The yoke turns a crank's rotation into the straight stroke of a cold head's displacers. Datum: the crank's axis, at mid stroke.

- The crank pin carries a bearing, 19 mm outside and 6 mm wide, on a 12.5 mm throw. It is pushed in from the motor side, partly blind.
- Two lined bushes of 10 mm bore guide the yoke, from 36 to 48 mm below and 38 to 50 mm above. A lip seal runs from 50 to 55 mm below.
- The displacer hangs on a 4 mm cross pin, 79 mm below.
- The upper bush opens into a blind pocket ending 79 mm above. Gas must not be trapped there.
- A flat ring, 42 to 57 mm in diameter about the crank's axis, faces the yoke 6.1 mm from the rod axis and stops it twisting. The crank's web is 7 mm away on the other side.
- The chamber is 70 mm in diameter; the yoke enters from above through a 15 × 58 mm opening.

Design for 300 N, 72 strokes a minute, 10,000 hours in dry helium. 300 a year.

A rolling bearing, two bushes and a lip seal all run on this part without oil, so it needs hard, smooth surfaces. It is 440C, turned from bar, milled flat and slotted, then hardened and ground.

The body is 56 × 30 × 12 mm. At the stroke's lower end its square corners would reach 39 mm from the crank's axis, in a chamber of 35 mm radius. Chamfers of 9 mm bring that to 33.6.

The slot is 19.05 mm high, 0.05 over the bearing, and gives it 0.5 mm beyond each end of its travel. A 1.5 mm chamfer on the motor side leads it in. Each cheek is 5.5 mm deep; 300 N at mid-span bends it to under 65 MPa.

The rods are 9.97 mm, with 0.6 mm root fillets against quench cracks. A 0.7 mm flat along the upper rod vents the pocket through its bush.

The cross-pin hole passes through the lip seal as the yoke goes in, and sharp edges there can cut the lip. They are rounded to 0.3 mm and polished after grinding.

CAD program (OpenSCAD, mm):

```openscad
// Yoke.

$fn = 192;

HEAD_Z = 409;
HUB_T = 13;
FOOT_Z = HEAD_Z + HUB_T;
D1_Z = 277;
D1_L = 116;
PIN_D = 4;
PIN_END = 7;
PIN_ROUND = 0.3;
CAP1_PIN = 15;
CAP1_Z = D1_Z + D1_L;
AXIS_H = 65;
AXIS_Z = FOOT_Z + AXIS_H;
ROD_D = 10;
ROD_ROOT = 0.6;
ROD_CHAMFER = 1;
YOKE_W = 56;
YOKE_H = 30;
YOKE_T = 12;
YOKE_TOP = 64;
YOKE_CHAMFER = 9;
SLOT_L = 26;
SLOT_LEAD = 1.5;
YOKE_PIN = CAP1_Z + CAP1_PIN - AXIS_Z;
ROLLER_D = 19;
SLOT_W = ROLLER_D + 0.05;
VENT_FLAT = 0.7;
VENT_Z = 21;
VENT_W = 9.5;
eps = 0.01;

// Points of an arc about c, from angle a0 to a1.
function arc(c, r, a0, a1, n = 16) =
    [for (i = [0 : n]) let (a = a0 + (a1 - a0) * i / n) c + r * [cos(a), sin(a)]];

module turned_yoke() {
    r = (ROD_D - 0.03) / 2;
    w = YOKE_W / 2;
    h = YOKE_H / 2;
    foot = YOKE_PIN - PIN_END;
    rotate_extrude()
        polygon(concat(
            [[0, foot], [r - ROD_CHAMFER, foot], [r, foot + ROD_CHAMFER]],
            arc([r + ROD_ROOT, -h - ROD_ROOT], ROD_ROOT, 180, 90),
            [[w - YOKE_CHAMFER, -h], [w, -h + YOKE_CHAMFER],
             [w, h - YOKE_CHAMFER], [w - YOKE_CHAMFER, h]],
            arc([r + ROD_ROOT, h + ROD_ROOT], ROD_ROOT, 270, 180),
            [[r, YOKE_TOP - ROD_CHAMFER], [r - ROD_CHAMFER, YOKE_TOP], [0, YOKE_TOP]]
        ));
}

module roller_slot() {
    rotate([90, 0, 90])
        linear_extrude(2 * YOKE_T, center = true)
            hull()
                for (y = [-SLOT_L / 2, SLOT_L / 2])
                    translate([y, 0]) circle(d = SLOT_W);

    // leads the roller in
    hull()
        for (y = [-SLOT_L / 2, SLOT_L / 2])
            translate([-YOKE_T / 2 - eps, y, 0])
                rotate([0, 90, 0])
                    cylinder(h = SLOT_LEAD + 2 * eps,
                             r1 = SLOT_W / 2 + SLOT_LEAD + eps,
                             r2 = SLOT_W / 2 - eps);
}

// a flat vents the blind pocket above the upper bush
module vent() {
    translate([ROD_D / 2 - VENT_FLAT, 0, 0])
        rotate([90, 0, 90])
            linear_extrude(1)
                hull()
                    for (z = [VENT_Z, YOKE_TOP + VENT_W])
                        translate([0, z]) circle(d = VENT_W);
}

// The cross-pin hole, its edges rounded to pass the lip seal. The rounding is
// that of a ball that touches hole and rod from inside the metal.
module pin_hole() {
    r = (ROD_D - 0.03) / 2 - PIN_ROUND;  // ball's centre from the rod's axis
    h = (PIN_D + 0.1) / 2 + PIN_ROUND;   // and from the hole's axis
    n = 96;         // lines along the hole
    m = 8;          // steps in each rounding
    k = 2 * m + 4;  // points in each line
    lines = [for (j = [0 : n - 1])
        let (a = 360 * j / n,
             y = h * cos(a),
             z = h * sin(a),
             x = sqrt(r * r - y * y),
             rounding = [for (i = [0 : m])
                 let (d = (m - i) * [0, -cos(a), -sin(a)] + i * [x, y, 0] / r)
                 [x, y, z] + PIN_ROUND * d / norm(d)],
             half = concat(rounding, [[ROD_D, rounding[m][1], rounding[m][2]]]))
        concat([for (i = [m + 1 : -1 : 0]) [-half[i][0], half[i][1], half[i][2]]], half)];
    polyhedron(
        points = [for (line = lines) for (p = line) p],
        faces = concat(
            [[for (j = [0 : n - 1]) j * k], [for (j = [n - 1 : -1 : 0]) j * k + k - 1]],
            [for (j = [0 : n - 1]) for (i = [0 : k - 2])
                let (a = j * k + i, b = ((j + 1) % n) * k + i)
                for (t = [[a, a + 1, b], [b, a + 1, b + 1]]) t]
        ));
}

difference() {
    intersection() {
        turned_yoke();
        cube([YOKE_T, 2 * YOKE_W, 4 * YOKE_TOP], center = true);
    }
    roller_slot();
    vent();
    translate([0, 0, YOKE_PIN]) pin_hole();
}
```
